A servo motor turns a strain wave gear's cam through this piece and a floating coupling ring. Depths are from its front face, the one toward the motor.

- Motor shaft: 8 mm, two opposite flats. It must be secured from the side; only what lies in front of the retaining ring can be reached.
- Retaining ring DIN 471 18 x 1.2, then a brass washer with its front at depth 6.2. The stack needs 0.25 mm of end float.
- Cam, depth 6 to 15.4, then the coupling ring to 17.4. Both are bored 18.4 mm and must float 0.2 mm sideways.
- The ring's two rear lugs, opposite each other: 5.96 mm wide, 2 mm high, between diameters 22.6 and 28.
- Nothing beyond depth 22.
- Torque 0.39 Nm rated, 1.55 Nm momentary; thrust 100 N either way.
- 3,000 a year, greased.

Torque enters through the shaft's flats and leaves through two lugs, so the shape is a sleeve with a notched flange. C45 bar is turned and the bore reamed to 8 mm.

The sleeve is 18 mm outside, which gives cam and ring their 0.2 mm of float. The groove is 17 mm in diameter and 1.3 wide, with its front wall at depth 4.75; that leaves the 0.25 mm of end float. Two M3x4 set screws sit midway between groove and front face, opposite each other like the flats.

The flange is 28 mm across and 2.1 thick. Its notches are 6 mm wide and milled right through, so the cutter runs free. Their inner corners have R1.6 and end 10.8 mm out along the notch, just short of where the lugs' flanks begin. At 1.55 Nm each lug pushes with 1,550 / (2 x 12.3) = 63 N, about 15 MPa on the flank.

CAD program (OpenSCAD, mm):

```openscad
// Hub. z = 0 is its front face and +Z points toward the motor, so depths run toward -Z.

$fn = 96;
EPS = 0.01;

HOLE_CHAMFER = 0.2;
EDGE = 0.3;  // edge break and lead-in
M3 = 3;
BEARING_W = 6.2;
CAM_SHOULDER_W = 0.4;
CAM_COLLAR_W = 2.8;
CAM_W = BEARING_W + CAM_SHOULDER_W + CAM_COLLAR_W;
RECESS_DEPTH = 1;
HUB_D = 18;
HUB_L = 19.5;
HUB_BORE = 8;  // H7, for an 8 mm motor shaft
HUB_PROJECTION = 6;
HUB_CHAMFER = 0.5;
HUB_FLANGE_D = 28;
SET_SCREW_ANGLES = [12, 192];  // from the notches
FLOAT = 0.2;  // the cam centres itself by this much each way
END_FLOAT = 0.25;  // of ring, cam and washer between the hub's flange and the snap ring
OLDHAM_T = 2;
SLOT_W = 6;
NOTCH_R = 1.6;  // corners of the hub's notches
WASHER_T = 0.8;
GROOVE_D = 17;
GROOVE_W = 1.3;
CLIP_T = 1.2;
CAM_Z = 0;  // the cam's front face; places from here to GROOVE_Z count from it, + toward the motor
OLDHAM_Z = CAM_Z - CAM_W;
WASHER_Z = CAM_Z - RECESS_DEPTH + WASHER_T;
GROOVE_Z = WASHER_Z + CLIP_T + END_FLOAT;  // its front wall
HUB_SLEEVE_L = HUB_PROJECTION - OLDHAM_Z + OLDHAM_T;
GROOVE_AT = HUB_PROJECTION - GROOVE_Z;  // from the hub's face
SET_SCREW_AT = GROOVE_AT / 2;
FLOAT_BORE = HUB_D + 2 * FLOAT;
NOTCH_AT = FLOAT_BORE / 2;

module section() {
    difference() {
        polygon([
            [HUB_BORE / 2 + HUB_CHAMFER, 0],
            [HUB_BORE / 2, -HUB_CHAMFER],
            [HUB_BORE / 2, -HUB_L + HUB_CHAMFER],
            [HUB_BORE / 2 + HUB_CHAMFER, -HUB_L],
            [HUB_FLANGE_D / 2 - EDGE, -HUB_L],
            [HUB_FLANGE_D / 2, -HUB_L + EDGE],
            [HUB_FLANGE_D / 2, -HUB_SLEEVE_L - EDGE],
            [HUB_FLANGE_D / 2 - EDGE, -HUB_SLEEVE_L],
            [HUB_D / 2, -HUB_SLEEVE_L],
            [HUB_D / 2, -HUB_CHAMFER],
            [HUB_D / 2 - HUB_CHAMFER, 0]
        ]);
        translate([GROOVE_D / 2, -GROOVE_AT - GROOVE_W])
            square([HUB_D, GROOVE_W]);
    }
}

module notch() {
    translate([NOTCH_AT, -SLOT_W / 2, -HUB_L - EPS])
        linear_extrude(HUB_L - HUB_SLEEVE_L + 2 * EPS)
            offset(r = NOTCH_R) offset(delta = -NOTCH_R)
                square([HUB_FLANGE_D / 2, SLOT_W]);
}

// From the hub's axis outward along +X, countersunk at the sleeve's surface
module set_screw_hole() {
    translate([0, 0, -SET_SCREW_AT]) rotate([0, 90, 0]) {
        cylinder(d = M3, h = HUB_D / 2);
        translate([0, 0, HUB_D / 2 - HOLE_CHAMFER])
            cylinder(r1 = M3 / 2, r2 = M3 / 2 + HOLE_CHAMFER + EPS, h = HOLE_CHAMFER + EPS);
    }
}

difference() {
    rotate_extrude() section();
    // Notches for the Oldham ring
    for (a = [0, 180]) rotate([0, 0, a]) notch();
    // M3 threads of the set screws
    for (a = SET_SCREW_ANGLES) rotate([0, 0, a]) set_screw_hole();
}
```
